A toy robot's eyes, and a matching stud on its upright, are coloured pieces that a child pushes into the kit's 4.3 mm holes and pulls out again. Each sits in a steel strip 10 mm wide and 0.8 mm thick, though in other kits it may have to hold two such strips together; from its own hole's centre, an eye's nearest neighbour is a screw head of 7.6 mm diameter, 10 mm away, and the stud's are two pin heads of 5.9 mm, one on either side and just as far. The set uses 150,000 a year.

It is a head on a forked stem. The head is 8 across, which reads as an eye, stays within the strip and leaves 2.2 to the screw head. It is 2 high with a rounded edge, and a cross 0.5 deep is moulded into its face.

The stem swells from 4.33 to 4.40, a little over the hole, so it grips even a single strip. A 2 mm slit splits it into two legs that bend inward. Low barbs, 4.65 across, start 1.65 below the head, so they spring out behind two strips of 0.8. Their ramps let the pin come out again; I expect 15 to 25 N either way, to be tested.

PP bends many times without cracking. The mould parts along the stem to free the barbs and the slit, and a slide forms the face.

CAD program (build123d, mm):

```python
"""Eye pin."""

from build123d import *

HOLE = 4.3  # ISO 273 fine clearance for M4
GAUGE = 0.8
DRAFT = 1
INSIDE_R = 0.5  # of mouldings
STEM_L = 3.8
STEM_D = (4.33, 4.4)  # it swells from root to barb as the legs bend, so that it grips both sheets
STEM_TIP_D = 3.4
STEM_SLIT = 2
BARB_D = (4.65, 4.2)  # across the slit and along it
BARB_START = 2 * GAUGE + 0.05
BARB_RAMP = 0.25
EYE_D = 8
EYE_H = 2
EYE_EDGE = 0.9
CROSS_L = 4.6
CROSS_W = 0.7
CROSS_DEPTH = 0.5
CROSS_TAPER = 15


def push_pin(head_d, head_h, edge, stem_d):
    """The head stands on z = 0. The stem points to -z, grips a kit hole lightly, and is slit along y."""
    with BuildPart() as pin:
        with BuildSketch():
            Circle(head_d / 2)
        extrude(amount=head_h, taper=2 * DRAFT)
        fillet(pin.faces().sort_by(Axis.Z)[-1].edges(), edge)
        with BuildSketch():
            Circle(stem_d[0] / 2)
        with BuildSketch(Plane.XY.offset(-BARB_START)):
            Circle(stem_d[1] / 2)
        with BuildSketch(Plane.XY.offset(-BARB_START - BARB_RAMP)):
            Ellipse(BARB_D[0] / 2, BARB_D[1] / 2)
        with BuildSketch(Plane.XY.offset(-STEM_L)):
            Circle(STEM_TIP_D / 2)
        loft(ruled=True)
        with BuildSketch(Plane.XZ) as slit:
            Rectangle(STEM_SLIT, STEM_L, align=(Align.CENTER, Align.MAX))
            fillet(slit.vertices().group_by(Axis.Y)[-1], INSIDE_R)
        extrude(amount=HOLE, both=True, mode=Mode.SUBTRACT)
    return pin.part


with BuildPart() as pin:
    add(push_pin(EYE_D, EYE_H, EYE_EDGE, STEM_D))
    with BuildSketch(Plane.XY.offset(EYE_H)):
        SlotOverall(CROSS_L, CROSS_W)
    groove = extrude(amount=-CROSS_DEPTH, taper=CROSS_TAPER, mode=Mode.SUBTRACT)
    add(groove, rotation=(0, 0, 90), mode=Mode.SUBTRACT)

result = pin.part
```
